A 49 kg vacuum trap leaves us standing on its open pump end. Design the cover that closes this end and serves as its foot in store and on the lorry.

The trap's flange is 510 outside with a 400 bore and a flat, turned face. It has sixteen blind M12 threads, 18 deep, on a 480 circle. The seal is a rubber ring from our stock, 425 inside with a 7 mm cord; the trap's face has no groove for it.

The trap may be stored evacuated, which presses 12.7 kN onto the cover over the bore. The cover must stand flat on a floor with nothing projecting below. It comes off before the trap is installed. We need 60 a year.

The cover is a plain disc, 510 across and 15 thick, flame-cut from S235 plate and then turned. Under vacuum the middle sees about 1.24 × 0.1 × 200² / 15² = 22 MPa, so the thickness is ample and leaves depth for groove and screw heads.

The groove is 430 inside, 9 wide and 5.5 deep. The ring is stretched 1.2% onto the inner wall, which keeps it in place while the cover is offered up. The faces meet with the cord squeezed 21%.

Eight countersunk M12 × 30 screws use every second thread. Their sinks are 27.3 across for 26.9 heads, so the heads lie 0.2 below the floor face and the trap stands flat. The screws reach about 15 into the flange, short of the 18 thread depth.

The part in OpenSCAD (millimetres):

```openscad
// Shipping blank.

$fn = 96;

FLANGE_R = 255;
BOLT_R = 240;
BOLTS = 8;
BOLT_ANGLE = -12;
BOLT_HOLE = 14;
BLANK_T = 15;
EDGE = 0.7;
SINK_D = 27.3;
GROOVE_ID = 430;
GROOVE_W = 9;
GROOVE_DEPTH = 5.5;
LIP_BREAK = 0.25;
eps = 0.01;

// A round piece, from the (r, z) corners of its section.
module turned(section) {
    rotate_extrude($fn = 360)
        polygon(section);
}

function rim(thickness) = [
    [FLANGE_R - EDGE, 0],
    [FLANGE_R, EDGE],
    [FLANGE_R, thickness - EDGE],
    [FLANGE_R - EDGE, thickness]
];

// The ring is stretched onto the inner wall, which keeps it in and backs it against the air.
function seal_groove(face) =
    let (
        inner = GROOVE_ID / 2,
        outer = GROOVE_ID / 2 + GROOVE_W,
        lip = face - LIP_BREAK,
        floor_z = face - GROOVE_DEPTH
    )
    [
        [outer + LIP_BREAK, face],
        [outer, lip],
        [outer, floor_z],
        [inner, floor_z],
        [inner, lip],
        [inner - LIP_BREAK, face]
    ];

// A through hole with a 90 degree countersink in the bottom face.
module bolt_hole() {
    translate([0, 0, -eps]) {
        cylinder(h = BLANK_T + 2 * eps, r = BOLT_HOLE / 2);
        cylinder(h = SINK_D / 2 + eps, r1 = SINK_D / 2 + eps, r2 = 0);
    }
}

difference() {
    turned(concat([[0, 0]], rim(BLANK_T), seal_groove(BLANK_T), [[0, BLANK_T]]));
    for (i = [0 : BOLTS - 1])
        rotate([0, 0, BOLT_ANGLE + i * 360 / BOLTS])
            translate([BOLT_R, 0, 0])
                bolt_hole();
}
```
